This piece closes the right side of an upright refrigerator and forms the right edge of its front face. Measure x from the cabinet's middle, y back from the front face, z up from the floor.

- Outer face at x = 343. A floor pan with its underside at z = 438 and a roof at z = 1,999 fit inside it.
- A door gasket's 9 mm wide magnet closes on the front, centred on x = 318. The front must attract it.
- A plastic strip continues the front inwards from x = 307.7.
- Tabs of two cross members are spot-welded behind the front at x = 307 to 326, z = 439 to 463 and 1,865 to 1,975.
- The back sheet lies on y = 740, with 3 mm rivets at x = 332, z = 470, 960, 1,450 and 1,940.
- Two M6 hinge bolts pass at x = 324, z = 1,807 and 1,823, into a plate behind. The hinge loads them with up to 200 N.
- Wet kitchen; foam fills the inside.
- 3,000 a year.

The front has to attract a magnet and resist a wet kitchen, so the sheet is 430 stainless, 0.8 mm thick. It is laser-cut and folded on the brake. Front, side and rear edge are one piece, which leaves no seam at the visible corners.

The front flange is 35 mm wide and ends at x = 308. That covers the magnet's whole width, gives the welded tabs 18 mm of lap, and stops 0.3 mm short of the plastic strip. The rear flange is 18 mm wide, with four 3.1 mm holes for the rivets.

Both bends have a 2 mm inside radius. The two 6.6 mm hinge holes clear the front bend by about 13 mm. The sheet is only clamped there: the plate behind it spreads the hinge's load.

The part in CadQuery (millimetres):

```python
"""Right side."""

import cadquery as cq

HALF = 343
HEIGHT = 2000
DEPTH = 740
FACE = HALF - 35  # inner edge of the magnetic front flange
T = 0.8
BOLT_HOLE = 6.6
RIVET_HOLE = 3.1
UNDER = 438
SEAM = 332
SIDE_R = 2
BACK_RIVETS = [(SEAM, z) for z in (470, 960, 1450, 1940)]
HEADER_H = 222
HEADER_FOOT = HEIGHT - HEADER_H
HINGE_X = 324
UPPER_ARM = HEADER_FOOT + 3
BOLT_MIDDLE = 34
UPPER_BOLTS = [(HINGE_X, UPPER_ARM + BOLT_MIDDLE + v) for v in (-8, 8)]

# Bent sheet: front flange, side and back flange
side = (
    cq.Workplane("XY", origin=(0, 0, UNDER))
    .polyline([
        (FACE, 0),
        (HALF, 0),
        (HALF, DEPTH),
        (HALF - 18, DEPTH),
        (HALF - 18, DEPTH - T),
        (HALF - T, DEPTH - T),
        (HALF - T, T),
        (FACE, T),
    ])
    .close()
    .extrude(HEIGHT - T - UNDER)
)
side = side.edges("|Z and >>X[-2]").fillet(SIDE_R)  # inside of the bends
side = side.edges("|Z and >X").fillet(SIDE_R + T)  # outside of the bends

rivet_holes = (
    cq.Workplane("XZ", origin=(0, DEPTH, 0))
    .pushPoints(BACK_RIVETS)
    .circle(RIVET_HOLE / 2)
    .extrude(T)
)
bolt_holes = (
    cq.Workplane("XZ", origin=(0, T, 0))
    .pushPoints(UPPER_BOLTS)
    .circle(BOLT_HOLE / 2)
    .extrude(T)
)

result = side.cut(rivet_holes).cut(bolt_holes)
```
